This tray holds the cell and charger of a toy quadcopter's removable battery, which customers slide in at the tail and release with a thumb. In mm from the ground and the craft's centre, tail toward +y: the bay has its floor at z 4.5, which drops to z 3.5 behind y 25.9 but for runners at x ±8 to ±8.9, sides at x ±11.4 and a stop at y −16.1; the tail's outline ends at y 36.6, and locking blocks stand at x ±4.8 to ±6.5, y 34, up to z 4.5, with the belly, at z 2.6, open between them from y 26.9 back. A lid 0.7 thick rests on the rim at z 15.7 as far back as y 27.7, and lies inside the tail's walls behind that. Two ribs under it, at x ±4 and y 31.7 to 34.6, end at z 6.85 and stop the catch short of the cell. Inside go a pouch cell 20 x 35 x 8, centred at y 13.5, and a charge board 20.4 x 9.8 at y −10.3, z 11.9, whose micro-USB socket at x 5.5 and 10.2 wide power socket at x −4.6 face forward. A USB plug pushes with up to 35 N. 200,000 a year.

A thumb has to free the battery without tools, so the catch is moulded into the floor. It is a tongue 12.4 mm wide and 1.1 mm thick with a ribbed pad and ramped ears. The ears reach 0.7 mm down in front of the blocks. The pad is a stiff box, so of the 14.8 mm tongue only the 8.2 mm ahead of it bends. With the thumb at mid-pad, 11.5 mm from the root, lifting the end by 1.1 mm strains it 0.55 × 11.5 × 1.1 / (8.2² × 26.3 / 6 + 6.6 × 8.2 × 14.8 / 2) = 1.0%, easy for polypropylene.

Runners hold the cell at z 7, 1.25 mm above the tongue, so the catch can rise beneath it. The price is a 0.8 mm slit round the tongue, under the pouch.

The tray is 22.4 mm wide, 0.2 mm clear a side, with cut front corners to find the bay. Two 1.1 mm walls behind the board take the USB plug's push and keep the board off the cell; their strength is to be tested. The front notches are open at the top and lean 3.5°, so a two-half mould shuts off there without a slide.

CAD program (build123d, mm):

```python
"""Battery case."""

import math
from build123d import *

SKIN = 0.9
WALL = 0.7
DRAFT = 1.0
RIB_DRAFT = 0.7
SEAM = 16.5  # height at which the craft's upper and lower shells meet, just above the tray
SHUT_OFF = 3.5  # lean of an opening's edge where the two halves of a mould shut on each other
WAIST_X = 14.8
FLANK = [(17.4, -29), (18.1, -10.2), (WAIST_X, -6.6), (WAIST_X, 11), (17.7, 14.2), (15, 29), (8.4, 35.2)]
TAIL_Y = 36.6
BELLY_Z = 2.6
BELLY_CHAMFER = (1.6, 1.1)
VENT_DEEP = 1
BAY_Z = BELLY_Z + SKIN + VENT_DEEP
BAY_X = 13.2
LATCH_X, LATCH_Y, LATCH_RIBS, LATCH_RIB_PITCH, LATCH_RIB = 4.5, (27.2, 33.8), 3, 1.5, (6, 0.8, 0.5)
PACK_X = 11.2
PACK_FRONT = -16.1
PACK_Z = (BAY_Z + 0.15, SEAM - 0.1)
CAP_Y = 27.2
PACK_SIDE, PACK_CORNER, PACK_CHIN = 0.8, (0.8, 1.2), (1.8, 1)  # upright walls; lead-ins of the nose, in plan and from the side
TONGUE_X = 6.2
TONGUE_T = 1.1
TONGUE_ROOT = 19
TONGUE_SLIT = 0.8
LATCH_BITE = 0.7
CELL_Y = 13.5
CELL_Z = 7
CELL_RUNNER_X = 7.6
CELL_RUNNER_L = 7
CHARGER = (20.4, 9.8)
CHARGER_Y = -10.3
CHARGER_Z = 11.9
USB_X = 5.5
USB_PORT = 8
CHARGER_STOP = 1.1  # thickness of the wall behind the charge board, which takes the push of the USB plug
POWER_X = -4.6
POWER_WAYS = 4
POWER_PITCH = 2.54
POWER_W = POWER_WAYS * POWER_PITCH
LID_Z = PACK_Z[1] - WALL
PCB_T = 0.8
POWER_Z = CHARGER_Z + PCB_T
DOWN = (Align.CENTER, Align.CENTER, Align.MAX)


def flipped(points):
    return [(-x, y) for x, y in reversed(points)]


def plan(half, front=None, rear=None, inset=0.0, radius=0.0):
    """A symmetric outline from its half; front and rear bow its ends out to that y."""
    with BuildSketch() as outline:
        with BuildLine():
            Polyline(half)
            Polyline(flipped(half))
            for (x, y), bow in ((half[0], front), (half[-1], rear)):
                if bow is None:
                    Line((x, y), (-x, y))
                else:
                    ThreePointArc((x, y), (0, bow), (-x, y))
        make_face()
        if inset:
            offset(amount=-inset, kind=Kind.INTERSECTION)
        if radius:
            fillet(outline.vertices(), radius)
    return outline.face()


def polygon(points):
    return Face(Wire.make_polygon([(*point, 0) for point in points]))


def oblong(x0, x1, y0, y1):
    return polygon([(x0, y0), (x1, y0), (x1, y1), (x0, y1)])


def drawn(face, z0, z1, lean=DRAFT):
    """An outline drawn from z0 to z1, narrowing by its draft."""
    way = Vector(0, 0, math.copysign(1, z1 - z0))
    with BuildPart() as prism:
        extrude(face.translate((0, 0, z0)), abs(z1 - z0), dir=way)
        if lean:
            sides = [side for side in prism.faces() if abs(side.normal_at().Z) < 0.5]
            draft(sides, Plane((0, 0, z0), z_dir=way), lean)
    return prism.solid()


def across(profile, half=40.0):
    """A side view of (y, z) points, drawn across the craft."""
    return Solid.extrude(Plane.YZ.offset(-half) * polygon(profile), (2 * half, 0, 0))


def both_sides(shape):
    return [shape, shape.mirror(Plane.YZ)]


def pack_plan(inset=0.0):
    """From the nose's cut corners to the sloping shoulders and the part of the tail that belongs to the battery."""
    (x0, y0), (x1, y1) = FLANK[-2:]
    x, (wide, long) = BAY_X - 0.1, PACK_CORNER
    return plan([(PACK_X - wide, PACK_FRONT), (PACK_X, PACK_FRONT + long), (PACK_X, CAP_Y), (x, y0 + (x0 - x) * (y1 - y0) / (x0 - x1)), (x1, y1)], None, TAIL_Y, inset)


def pack_form(inset=0.0):
    bottom, (long, high) = PACK_Z[0] + inset, PACK_CHIN
    foot = PACK_FRONT + long + inset / 4
    with BuildPart() as form:
        add(drawn(pack_plan(inset * PACK_SIDE / WALL), PACK_Z[1], bottom))
        add(across([(foot + long, bottom - high), (foot - 2 * long, bottom + 2 * high), (foot - 2 * long, bottom - high)]), mode=Mode.SUBTRACT)
    return form.solid()


def pack_ports():
    """Notches in the front wall for the power socket and the micro-USB B socket."""
    return [drawn(oblong(x - w / 2, x + w / 2, PACK_FRONT - 1, PACK_FRONT + 1), POWER_Z - 0.2, 18, -SHUT_OFF) for x, w in ((POWER_X, POWER_W + 0.1), (USB_X, USB_PORT))]


def lid_step():
    """Ahead of the tail the case's rim is lower by the lid, whose edges stand out as rails."""
    return drawn(oblong(-40, 40, -40, CAP_Y + 0.5), LID_Z, 18, -SHUT_OFF)


def catch_pocket(inset=0.0):
    return drawn(oblong(inset - LATCH_X, LATCH_X - inset, LATCH_Y[0] + inset, LATCH_Y[1] - inset), PACK_Z[0] + TONGUE_T, BELLY_Z + inset, 3)


bottom, end = PACK_Z[0], LATCH_Y[1]
floor, rear = bottom + WALL, CHARGER_Y + CHARGER[1] / 2 + 0.1
with BuildPart() as lip:  # fills the notch in the tail's sill, and gives the thumb a hold once the catch is pressed in
    add(drawn(pack_plan(), PACK_Z[1], BELLY_Z))
    start, (wide, high) = end + TONGUE_SLIT, BELLY_CHAMFER
    add(across([(start, floor), (start, BELLY_Z + 0.1), (TAIL_Y - wide + 0.2, BELLY_Z + 0.1), (TAIL_Y, BELLY_Z + high + 0.1), (TAIL_Y, floor)], LATCH_X), mode=Mode.INTERSECT)
with BuildPart() as case:
    add([pack_form(), lip.part])
    add(pack_form(WALL), mode=Mode.SUBTRACT)
    add(lid_step(), mode=Mode.SUBTRACT)
    add(pack_ports(), mode=Mode.SUBTRACT)
    # Runners under the cell, ledges under the board, and two walls between the warm charger and the cell
    for y in (CELL_Y - 10, CELL_Y + 10):
        add(both_sides(drawn(oblong(CELL_RUNNER_X, CELL_RUNNER_X + PACK_SIDE, y - CELL_RUNNER_L / 2, y + CELL_RUNNER_L / 2), floor, CELL_Z, 0)))
    wall = PACK_X - PACK_SIDE / 2 - 0.1
    for y in (CHARGER_Y - 2.6, CHARGER_Y + 3.2):
        add(both_sides(drawn(oblong(9.4, wall - 0.1, y - WALL / 2, y + WALL / 2), CHARGER_Z, floor, -RIB_DRAFT)))
    for x0, x1 in ((0.1 - wall, -8.6), (USB_X - 1.2, wall - 0.1)):
        add(drawn(oblong(x0, x1, rear, rear + CHARGER_STOP), POWER_Z + 0.5, floor, -RIB_DRAFT))
    # The catch: a tongue in the floor with a ribbed thumb pad, flush with the belly, and a ramped ear on each side
    with BuildSketch(Plane.XY.offset(bottom)):
        add(oblong(-TONGUE_X - TONGUE_SLIT, TONGUE_X + TONGUE_SLIT, TONGUE_ROOT, end + TONGUE_SLIT))
    extrude(amount=WALL, mode=Mode.SUBTRACT)
    ear, top = BAY_Z - LATCH_BITE, bottom + TONGUE_T
    add(across([(TONGUE_ROOT - 3, floor - 0.1), (TONGUE_ROOT - 1, top), (end, top), (end, ear), (end - 0.7, ear), (end - 3, bottom), (TONGUE_ROOT - 3, bottom)], TONGUE_X))
    add(catch_pocket())
    add(catch_pocket(WALL + 0.1), mode=Mode.SUBTRACT)
    with Locations((0, sum(LATCH_Y) / 2, BELLY_Z)):
        with GridLocations(0, LATCH_RIB_PITCH, 1, LATCH_RIBS):
            Box(*LATCH_RIB, align=DOWN)

result = case.part
```
